Each suction cup of a board gripper hangs on an 18 mm rod that slides 50 mm up and down, and this part guides the rod in its bracket. Heights count from the upper face of the 4 mm bracket. Some brackets are 5 mm thick, and their upper face lies at +2. Each has a 30.5 mm hole, and two M30 x 1.5 nuts, 7 mm high, clamp the part there and set its height. Two bushes, 18 x 20 x 20 mm, carry the rod. A 25 x 5 mm key, centred at -15, stops it from turning. A 25 mm stop washer lands at +20, and a 29 mm spring pushes up at -50. The cup may be pushed sideways with 200 N, 200 mm below the bracket. 325 a year, in a dusty hall.

The stop washer and the spring set the length at 70 mm, and the bushes go to the two ends of it, 50 mm apart between centres. A side push of 200 N, 160 mm below the lower bush, then loads that bush with about 840 N, or 2.3 MPa.

Thread and bore are turned in one chucking, so the rod stands square to the nuts. Free-cutting steel suits 325 turned pieces a year, and nickel keeps off rust. The bore is 20 H7 throughout, for pressed bushes. The M30 thread runs only from -17 to +11, where the nuts need it. Above it the head is 27 mm, so the upper nut slips over, with a hexagon of 24 mm to hold while the nuts are tightened.

The key's slot is 25.3 x 5.1 mm and goes through one wall. It reaches up behind the lower nut, which shuts the key in without a screw.

The part in CadQuery (millimetres):

```python
"""Guide sleeve. z counts from the suction cup's lips, and the upper face of the 4 mm bracket is z = 210."""

import math

import cadquery as cq

M30 = (30, 1.5, 28.5)
LEAD_IN = 0.4
SLEEVE_FROM = 160
SLEEVE_TO = 230
SLEEVE_THREAD, SLEEVE_RELIEF_D, SLEEVE_RELIEF = (193, 221), 27.5, 3
SLEEVE_HEAD_D, SLEEVE_AF = 27, 24
BUSH_D = 20
GUIDE_Z = 195
KEY_SLOT_L = 25.3
KEYWAY_W = 5.1
NUT_AF = 36


def level(z):
    return cq.Workplane("XY", origin=(0, 0, z))


SLEEVE_R = M30[0] / 2
SLEEVE_HEAD = [(SLEEVE_R, SLEEVE_THREAD[1] - M30[1]), (SLEEVE_HEAD_D / 2, SLEEVE_THREAD[1]), (SLEEVE_HEAD_D / 2, SLEEVE_TO - 1), (SLEEVE_HEAD_D / 2 - 1, SLEEVE_TO)]
SLEEVE_FOOT = [(SLEEVE_R, SLEEVE_FROM + LEAD_IN), (SLEEVE_R - LEAD_IN, SLEEVE_FROM)]

relief = level(SLEEVE_THREAD[0]).circle(NUT_AF / 2).circle(SLEEVE_RELIEF_D / 2).extrude(-SLEEVE_RELIEF)
flats = (
    level(SLEEVE_THREAD[1])
    .circle(NUT_AF / 2)
    .polygon(6, SLEEVE_AF / math.cos(math.pi / 6))
    .extrude(SLEEVE_TO - SLEEVE_THREAD[1])
)
key_slot = (
    cq.Workplane("XZ", origin=(0, 0, GUIDE_Z))
    .slot2D(KEY_SLOT_L, KEYWAY_W, 90)
    .extrude(-NUT_AF)
)

sleeve = (
    cq.Workplane("XZ")
    .polyline([(BUSH_D / 2, SLEEVE_FROM), *reversed(SLEEVE_FOOT), *SLEEVE_HEAD, (BUSH_D / 2, SLEEVE_TO)])  # bore H7 for the bushes
    .close()
    .revolve(360, (0, 0), (0, 1))
    .edges("%CIRCLE")
    .edges(cq.selectors.RadiusNthSelector(0))
    .chamfer(LEAD_IN)
    .cut(relief)
    .cut(flats)
    .cut(key_slot)
)

result = sleeve
```
